- Holds the signal lamps and light receivers on the side of an underwater robot. Each robot has two; 60 a year.
- Datum: z 0 lies 8 mm above the floor of the hull's pocket and 3 mm below the hull's skin, x along the pocket's length, y across, origin in its middle.
- Pocket: 46.4 × 30.4 mm, 11 mm deep; the unit is potted in.
- Four 10 mm lamps, leads at x ±14.5, y ±6.3, leaning 28° out toward the ends. Blue pair on +y, green on −y; the colours should not mix at the lamps.
- Lamp tips reach z 13.7.
- Two receivers, 12.5 mm across and 3.2 mm high, with an 8 mm stem, at y ±7; they should see past the lamps.
- Circuit board 41.5 × 25.5 × 1 mm behind, its cable soldered at y 10.5.
- Salt water at 0.15 MPa; no air space may remain.

Four slanted seats, a raised bar and a hollow back would need a costly mould for 60 pieces. Powder-printed PA12 gives them directly; epoxy closes its pores, and it is painted.

The body is 46 × 30 × 8 mm, which leaves 0.2 mm a side for potting. Its front plate is 3 mm thick. Each lamp sits in a round seat cut at 28°, so the part sets the lean, and the leads are bent only to meet the board squarely.

A bar 15 mm wide crosses the middle and lifts the receivers to z 9.5. Their faces then end at z 12.7, within 1 mm of the lamp tips. A rib, 1 mm wide, stands between blue and green on both sides of the bar and rises to z 13.7, as high as the lamps. A rib 2.5 mm high would hide only the lamps' feet: the lamps would rise 11.2 mm above it, and their colours would mix there. Above z 4 the rib runs out to x ±24, as far as the lamps lean, and passes 1 mm over the hull's skin. The lamps' rims stand 1.6 mm apart, so it clears each by 0.3 mm.

Behind the plate, four corner rests hold the board 1 mm off, so resin runs over both its faces and leaves no air for the pressure to crush. A shallow groove at y 10.5 makes room for the cable's solder joints.

The model, in FreeCAD:

```python
"""Flank light holder."""

import math
import FreeCAD as App
import Part
from FreeCAD import Vector

GLUE_GAP = 0.2  # a side, in printed seats
CLUSTER_L, CLUSTER_W, CLUSTER_T, CLUSTER_PLATE = 46, 30, 8, 3
BAR_W = 15
BAR_H = 9.5
RECEIVER_Y = 7
FLANK_BAR_ROUND = 1
DIVIDER = (1, 13.7)  # width, and the height of the lamps' tips
DIVIDER_END = (24, 4)  # it reaches as far out as the lamps lean, from this height up, clear of the hull's skin
END_BRIM = (35, 2)  # width and thickness of a brim, which this holder does without
LAMP_D = 10
LAMP_TILT = 28
LAMP_X = 14.5
LAMP_Y = 6.3
LAMP_Z = 1.2
LAMP_KNEE = 1.2
LAMP_REACH = LAMP_KNEE * math.sin(math.radians(LAMP_TILT))
LIGHT_BOARD, LIGHT_PADS_Y = (41.5, 25.5, 1), 10.5
RESIN_BED, BOARD_REST = 1, 2.5  # the board stands off the plate on a rest in each corner, so that resin covers both its faces
CORNERS = ((-1, 1), (1, 1), (-1, -1), (1, -1))


def rod(d, start, end, places):
    """A cylinder along z."""
    cylinder = Part.makeCylinder(d / 2, abs(end - start), Vector(0, 0, min(start, end)))
    return [cylinder.transformed(place.toMatrix()) for place in places]


def block(xs, ys, zs):
    size = [abs(b - a) for a, b in (xs, ys, zs)]
    return Part.makeBox(*size, Vector(min(xs), min(ys), min(zs)))


LAMP_SEAT = App.Placement(Vector(0, LAMP_REACH, LAMP_Z), App.Rotation(Vector(1, 0, 0), -LAMP_TILT))  # a lamp leans toward its own +y
FLANK_LAMPS = [
    App.Placement(Vector(u * LAMP_X, v * LAMP_Y, 0), App.Rotation(Vector(0, 0, 1), -90 * u))
    for v in (1, -1) for u in (-1, 1)
]
RECEIVERS = [App.Placement(Vector(0, v * RECEIVER_Y, BAR_H), App.Rotation()) for v in (-1, 1)]
lamps = FLANK_LAMPS
bar = CLUSTER_W
bar_round = FLANK_BAR_ROUND
divided = True
brim = False

holder = block((-CLUSTER_L / 2, CLUSTER_L / 2), (-CLUSTER_W / 2, CLUSTER_W / 2), (-CLUSTER_T, 0))
if brim:
    holder = holder.fuse(block((-CLUSTER_L / 2, CLUSTER_L / 2), (-END_BRIM[0] / 2, END_BRIM[0] / 2), (-END_BRIM[1], 0)))

body = block((-BAR_W / 2, BAR_W / 2), (-bar / 2, bar / 2), (0, BAR_H))
top_edges = [
    e for e in body.Edges
    if abs(e.CenterOfMass.z - BAR_H) < 1e-6 and abs(abs(e.CenterOfMass.y) - bar / 2) < 1e-6
]
holder = holder.fuse(body.makeFillet(bar_round, top_edges)).removeSplitter()

seats = [lamp * LAMP_SEAT for lamp in lamps]
holder = holder.fuse(rod(LAMP_D + 1.4, -3.8, 0, seats)).removeSplitter()
holder = holder.cut(rod(LAMP_D + 1.6, 0, 6, seats))

if divided:  # a rib between the blue lamps and the green, added after the seats, whose bores would graze it
    ribs = []
    for s in (-1, 1):
        for end, low, high in ((CLUSTER_L / 2 - 1, 0, DIVIDER_END[1]), (DIVIDER_END[0], DIVIDER_END[1], DIVIDER[1])):
            ribs.append(block((s * BAR_W / 2, s * end), (-DIVIDER[0] / 2, DIVIDER[0] / 2), (low, high)))
    holder = holder.fuse(ribs).removeSplitter()

holder = holder.cut(rod(4.6, -CLUSTER_PLATE, 4, lamps))
holder = holder.cut(rod(8.3, -4, 0, RECEIVERS))
holder = holder.cut(rod(4.2, -BAR_H - CLUSTER_PLATE, 0, RECEIVERS))

half_l, half_w = (size / 2 + GLUE_GAP for size in LIGHT_BOARD[:2])
holder = holder.cut(block((-half_l, half_l), (-half_w, half_w), (-CLUSTER_T - 1, -CLUSTER_PLATE)))
rests = [
    block((u * (half_l - BOARD_REST), u * half_l), (v * (half_w - BOARD_REST), v * half_w), (-CLUSTER_PLATE - RESIN_BED, -CLUSTER_PLATE))
    for u, v in CORNERS
]
holder = holder.fuse(rests).removeSplitter()
holder = holder.cut(block((-5.5, 5.5), (LIGHT_PADS_Y - 1.2, LIGHT_PADS_Y + 1.2), (-CLUSTER_PLATE, 0.6 - CLUSTER_PLATE)))  # room for the lead's solder joints

result = holder.removeSplitter()
Part.show(result)
```
